- Job: fix a gearmotor in the end of its support tube, inside a sealed drum.
- Datum: the gearbox's front face; z forwards, along the shaft.
- Gearbox: 42 mm across, pilot 25 mm and 2 mm long, four M4 threads 9 mm deep on a 35 mm circle, 8 mm shaft.
- Tube: 44.45 mm outside, 42.4 mm bore. It ends at z = 7 and has four 3.2 mm holes at z = 3, midway between the M4 threads.
- On the shaft a hub, 20 mm across, starts at z = 10. A turning coupling, 28 mm across, starts at z = 12.5. Nothing fixed may touch them.
- Torque: 6 N m at peak, either way.
- Dry, warm from the motor. 240 a year, two per robot.

The plate is a turned 6061 disc, 9 mm thick. Seven millimetres of it form a 42.34 mm spigot in the tube, and a 2 mm flange stops against the tube's end. The spigot and the 25 mm pilot bore are cut in one chucking, which keeps the motor central.

Four M4 holes take the gearbox. Four radial M3 threads, 6 mm deep, lie between them and take the tube's screws. At 6 N m each M4 screw carries 6 / (4 × 0.0175) = 86 N sideways, and each M3 about 71 N.

The thickness is held between two limits. It must house the M3 threads, and its front must stay behind the hub, which it clears by 1 mm. Low button heads, 2.2 mm high, then pass the coupling by 1.3 mm. The bore ahead of the pilot is 21 mm. Inside a dry drum the plate needs no coating.

The model, in CadQuery:

```python
"""Motor plate. Here z points backwards, and the gearbox's front face lies at z = -99: the brief's z = 7 is -106 here."""

import math
import cadquery as cq

COARSE = {2: 0.4, 3: 0.5, 4: 0.7, 5: 0.8, 6: 1}
MOTOR_Z = -99
MOTOR_PILOT = 25
MOTOR_PCD = 35
MOTOR_PLATE_T = 9
TUBE_D = 44.45
TUBE_SEAT = 42.4
TUBE_ENDS = (MOTOR_Z - 7, 188)
TUBE_SCREW_Z = (TUBE_ENDS[0] + 4, TUBE_ENDS[1] - 4)


def polar(r, angle):
    return r * math.cos(math.radians(angle)), r * math.sin(math.radians(angle))


def circle_of(count, pcd, start=0):
    return [polar(pcd / 2, start + 360 * k / count) for k in range(count)]


def turned(outside, bore):
    """A round piece, from (diameter, z) along its outside and its bore."""
    points = [(d / 2, z) for d, z in [*outside, *reversed(bore)]]
    return cq.Workplane("XZ").polyline(points).close().revolve(360, (0, 0), (0, 1))


TUBE_SPIGOT = TUBE_SEAT - 0.06
MOTOR_SCREWS = circle_of(4, MOTOR_PCD, 45)
MOTOR_PLATE_Z = MOTOR_Z - MOTOR_PLATE_T
MOTOR_PLATE = ([(TUBE_D, MOTOR_PLATE_Z), (TUBE_D, TUBE_ENDS[0]), (TUBE_SPIGOT, TUBE_ENDS[0]), (TUBE_SPIGOT, MOTOR_Z - 0.4), (TUBE_SPIGOT - 0.8, MOTOR_Z)],
               [(21, MOTOR_PLATE_Z), (21, MOTOR_Z - 2.5), (MOTOR_PILOT, MOTOR_Z - 2.5), (MOTOR_PILOT, MOTOR_Z - 0.4), (MOTOR_PILOT + 0.8, MOTOR_Z)])

plate = (
    turned(*MOTOR_PLATE)
    .copyWorkplane(cq.Workplane("XY", origin=(0, 0, MOTOR_Z)))
    .pushPoints(MOTOR_SCREWS)
    .hole(4.5)
)

# Four tapped M3 holes round the spigot, each with its core drilled deeper than the thread
for x, y in circle_of(4, TUBE_SPIGOT):
    mouth = cq.Plane(origin=(x, y, TUBE_SCREW_Z[0]), xDir=(0, 0, 1), normal=(x, y, 0))
    plate = (
        plate.copyWorkplane(cq.Workplane(mouth))
        .pushPoints([(0, 0)])
        .cboreHole(3 - COARSE[3], 3, 6, depth=6 + 1.6 * COARSE[3])
    )

result = plate
```
